Two shielded cables leave the rear of a resin-cast motor. This part ties them to the steel jacket and earths their shields. Build 600 a year.

Datum: the motor's axis, with z = 0 on the jacket's pocket floors.
- Jacket: M3 threads at radius 108, angles 7.5° and -22.5°, in round pockets 9 across that break into a bore of radius 105.2.
- Power cable: brass ferrule 13 outside, at radius 95, angle 0°.
- Sensor cable: brass ferrule 6.5 outside, painted, at radius 95, angle -12°.
- Both ferrules have flanges that end at z = 0, below the part, and pull against it.
- Pull on the power cable: 100 N along z.
- Filled epoxy is cast round everything, up to z = 4, and must flow round the part.

Brass solders well to bare or tinned ferrules, which gives the shields a sound earth, and a flat plate is enough. So it is laser-cut from 1.5 mm sheet and tumbled, with no tooling for 600 a year.

A curved band 9 wide follows the jacket's bore. Rings with 1.9 mm of metal surround holes 0.1 larger all round than the ferrules, a gap that solder fills. Solder doesn't take on the sensor ferrule's paint, so as it comes that shield has no sound earth: the ferrule must be left bare inside, and outside from its flange up to z = 4. Two ears, 7 across, reach into the pockets and leave 1 mm round them for resin.

The flanges bear on the plate from below, so the solder isn't pulled apart. The necks to the ears are the weak point. They are 6 wide, and if the nearer one took all of 100 N, 11 mm outward of the cable's middle, it would see 1,100 / (6 × 1.5² / 6) = 490 MPa and bend. The 2.5 mm of resin above the plate has to share the load, and a pull test must prove it.

The model, in build123d:

```python
"""Cable anchor. Carries both cables' ferrules on the jacket: with the resin above it, it takes pull and bending off the cores, and it earths the shields."""

import math
from build123d import *

RIM_SCREW_AT = 108
ANCHOR_ANGLES = (7.5, -22.5)
CABLE_AT = 95
SIGNAL_D = 5.5
SIGNAL_ANGLE = -12
POWER_D = 12  # the power cable itself, inside its ferrule
ANCHOR_T, ANCHOR_AT, ANCHOR_W, ANCHOR_WEB = 1.5, 100, 9, 2
EAR_D, EAR_NECK, EAR_HOLE, SOLDER_GAP = 7, 6, 3.4, 0.1  # the ears leave 1 of resin round them in their pockets
FERRULE_WALL = 0.5


def polar(radius, angle):
    return radius * math.cos(math.radians(angle)), radius * math.sin(math.radians(angle))


cables = [(polar(CABLE_AT, angle), d / 2 + FERRULE_WALL) for angle, d in ((0, POWER_D), (SIGNAL_ANGLE, SIGNAL_D))]
band = CenterArc((0, 0), ANCHOR_AT, min(ANCHOR_ANGLES), max(ANCHOR_ANGLES) - min(ANCHOR_ANGLES))
with BuildPart() as anchor:
    with BuildSketch() as plate:
        SlotArc(band, ANCHOR_W)
        with Locations(*[Rot(Z=angle) * Pos(RIM_SCREW_AT) for angle in ANCHOR_ANGLES]):
            Circle(EAR_D / 2)
            Rectangle(RIM_SCREW_AT - ANCHOR_AT, EAR_NECK, align=(Align.MAX, Align.CENTER))
            Circle(EAR_HOLE / 2, mode=Mode.SUBTRACT)
        for centre, neck in cables:
            with Locations(centre):
                Circle(neck + ANCHOR_WEB)
                Circle(neck + SOLDER_GAP, mode=Mode.SUBTRACT)
    extrude(amount=ANCHOR_T)

result = anchor.part
```
